The fingers of a teaching robot's gripper are hard, smooth resin and need a surface that holds eggs, cups and boxes. Two are used on each gripper, 600 a year.

Each finger offers a flat area of about 21 x 14 mm. The surface may stand up to 2 mm proud of it, and the two surfaces meet when the gripper closes. An object of 0.3 kg hangs by friction between the pair, which press with as little as 1.9 N each; a single finger can press with 22 N at an opening of 65 mm. The rooms are dry and clean. Schools should be able to renew a worn one without tools.

To hang 0.3 kg between two faces at 1.9 N each takes a friction of 2.94 / 3.8 = 0.77. Bare resin won't give that; rubber at about 0.8 just does, and this is worth testing on smooth cups.

I use NBR sheet, 1.5 mm thick, with an adhesive back. It is cut by laser, so there is no mould to pay for, and a worn pad peels off. At 20 x 10 mm it uses nearly the full length of the flat and stays 2 mm inside each long edge. A load of 22 N gives 22 / 200 = 0.11 MPa on average, which is light for rubber. The corners are rounded to 0.5 mm.

CAD program (build123d, mm):

```python
"""Pad."""

from build123d import *

PAD_L, PAD_W, PAD_T, PAD_CORNER_R = 20, 10, 1.5, 0.5

with BuildPart() as pad:
    with BuildSketch():
        RectangleRounded(PAD_L, PAD_W, PAD_CORNER_R)
    extrude(amount=PAD_T)

result = pad.part
```
